Middle phase conductor of a 63 A busbar. Datum: lower front edge of its straight run, at mid-bar; x right, y back, z up.

- Feed pin: 6 wide, x −81.1, front face y 24.4, top z 25.9.
- Branch pins, 40 A each: 4 wide, x −14.1, 38.7, 91.5, front face y 12.4, top z 22.8.
- Terminals take 1.8 thickness.
- Slot: floor z 0, y −1 to 2.8, supports at y 0, ribs 9.5 high. Device faces are at z 11.8.
- Behind it, a springy ridge (crest y 2.2, z 7.2, 30° ramps) and a low ridge (crest y 1.9, z 2.3). Both have 2.5 mm round notches centred on y 1.5, x −76.1 and −71.1, open upwards from z 1.2.
- Other conductors cross above at z 9.7; one to be crossed tops out at z 5.6. Keep 3 mm of air.

It must resist a 10 N lift, come out by hand and not slide. We need 50,000 a year.

Feed and branch pins share one current path, so I stamp the whole conductor from 1.8 mm ETP copper coil and avoid joints.

The spine is 5.6 mm high. That gives 10.1 mm², or 6.3 A/mm² at 63 A, and leaves 4.1 mm of air below the conductors that cross it. It ends 1.2 mm beyond the outer teeth to save copper.

The teeth bend level at z 9.7, which clears the ribs by 0.2 mm and the crossed conductor by 4.1 mm. The level part tops out at 11.5, under the device faces. Bends have a 1.5 mm inside radius, just over 0.8 × thickness. Arched tips lead the pins into their terminals.

The die half-shears the holding features from the same metal. A 1.5 mm peg in each tooth's root stands out 0.8 mm and snaps 0.4 mm under the springy ridge. Two keys, 0.6 mm proud, drop into the notches and stop the comb from sliding.

The model, in build123d:

```python
"""Comb L2."""

from math import cos, radians, sin, sqrt
from build123d import *

CAP_FLOOR = 0.7  # pin heights count from the bar's underside, CAP_FLOOR + WALL below the datum
WALL = 1.2
RIB_T = 1
GAP = 1  # between a spine and the ribs, so that creepage from a crossing bridge runs down to the low beads
LOW_BEAD = (3.5, 1)
POLES = ["L1", "L2", "L3", "N"]
COPPER = 1.8
SPINE_H = 5.6
SPINE_END, CORNER_R = 1.2, 1  # a spine's length beyond its outer teeth, and the teeth's roots
SLOT_PITCH = COPPER + 2 * GAP + RIB_T
SPINE_Y = {"L1": WALL + 2 * SLOT_PITCH, "L2": WALL + SLOT_PITCH, "L3": WALL, "N": 26.9}  # front faces
PEG_D, PEG_H, PEG_Z = 1.5, 0.8, 5.6  # half-sheared pegs in the teeth's roots snap under the catch bead
KEY_H, KEY_X = 0.6, (5, 10)  # two lower pegs beside the feed tooth locate a comb along the bar
BRIDGE_Z = 10.9  # underside of the teeth's level part, counted from WALL below the datum
BEND_R = 1.5  # inside; a tighter bend cracks the copper
JOGGLE = 70  # the short neutral crank slopes, as two square bends of that radius don't fit
FEED_PIN, BRANCH_PIN = (6, 27.8, 4), (4, 24.7, 3)
FEED_X, FEED_PITCH = -99.1, 18
BRANCH_X, BRANCH_PITCH, BRANCHES = FEED_X + 67.4, 17.6, 8
NEUTRAL_SHIFT = 8.6
FRONT_ROW, ROW_GAP = 18.4, 10.2
REAR_ROW = FRONT_ROW + COPPER + ROW_GAP
MID_R = BEND_R + COPPER / 2
BEND_Z = BRIDGE_Z - WALL - BEND_R  # where the teeth start to bend, above the spine's lower edge
KEY_Z = LOW_BEAD[0] - WALL  # above that edge, as the pegs are
ON_BASE = (Align.CENTER, Align.MIN)


def teeth(pole):
    """Each tooth of a comb: x, offset from spine to pin, width, height above the spine's lower edge, tip radius."""
    n = POLES.index(pole)
    branches = [BRANCH_X + i * BRANCH_PITCH for i in range(BRANCHES)]
    pins = [(FEED_X + n * FEED_PITCH, REAR_ROW, FEED_PIN)]
    if pole == "N":
        pins += [(x + NEUTRAL_SHIFT, REAR_ROW, BRANCH_PIN) for x in branches]
    else:
        pins += [(x, FRONT_ROW, BRANCH_PIN) for x in branches[n::3]]
    return [(x, row - SPINE_Y[pole], width, top - CAP_FLOOR - WALL, r) for x, row, (width, top, r) in pins]


def spine_ends(pole):
    sides = [x + side * width / 2 for x, _, width, *_ in teeth(pole) for side in (-1, 1)]
    return min(sides) - SPINE_END, max(sides) + SPINE_END


def pegs(pole):
    """A peg under each phase tooth and every other neutral tooth, so that a shortened comb keeps two."""
    return [x for x, *_ in teeth(pole)][::2 if pole == "N" else 1]


def keys(pole):
    """Both keys stand at the feed end, which is never cut off and from which the copper can expand."""
    return [teeth(pole)[0][0] + x for x in KEY_X]


def half_shears(pole):
    """A comb's pegs and keys: x, height above the spine's lower edge, how far they stand out."""
    return [(x, PEG_Z, PEG_H) for x in pegs(pole)] + [(x, KEY_Z, KEY_H) for x in keys(pole)]


def crank(offset):
    """The angle of a tooth's two bends, and the straight length between them."""
    angle = 90 if offset > 2 * MID_R else JOGGLE
    return angle, (offset - 2 * MID_R * (1 - cos(radians(angle)))) / sin(radians(angle))


def arch(width, radius):
    """The height of a pin's arched tip."""
    return radius - sqrt(radius**2 - width**2 / 4)


pole = "L2"

start, end = spine_ends(pole)
with BuildPart() as comb:
    with BuildSketch(Plane.XZ) as spine:
        with Locations((start, 0)):
            Rectangle(end - start, SPINE_H, align=Align.MIN)
        for x, _, width, *_ in teeth(pole):
            with Locations((x, 0)):
                Rectangle(width, BEND_Z, align=ON_BASE)
        fillet(spine.vertices().group_by(Axis.Y)[1].sort_by(Axis.X)[1:-1], CORNER_R)
    extrude(amount=-COPPER)
    # Each peg and key leaves a pit in the front face
    for x, z, height in half_shears(pole):
        for y, mode in (COPPER, Mode.ADD), (0, Mode.SUBTRACT):
            with BuildSketch(Plane.XZ.offset(-y)):
                with Locations((x, z)):
                    Circle(PEG_D / 2)
            extrude(amount=-height, mode=mode)
    for x, offset, width, top, tip_r in teeth(pole):
        angle, straight = crank(offset)
        shoulder = top - arch(width, tip_r)
        # Bridge and pin
        with BuildSketch(Plane.YZ.offset(x)):
            with BuildLine():
                root = JernArc((COPPER / 2, BEND_Z), (0, 1), MID_R, -angle)
                bridge = PolarLine(root @ 1, straight, 90 - angle)
                heel = JernArc(bridge @ 1, bridge % 1, MID_R, angle)
                Line(heel @ 1, (offset + COPPER / 2, shoulder))
            trace(line_width=COPPER)
        extrude(amount=width / 2, both=True)
        # Arched tip, which leads the pin into its terminal
        with BuildSketch(Plane.XZ.offset(-offset)):
            with BuildLine():
                tip = RadiusArc((x - width / 2, shoulder), (x + width / 2, shoulder), tip_r)
                Line(tip @ 1, tip @ 0)
            make_face()
        extrude(amount=-COPPER)

result = comb.part
```
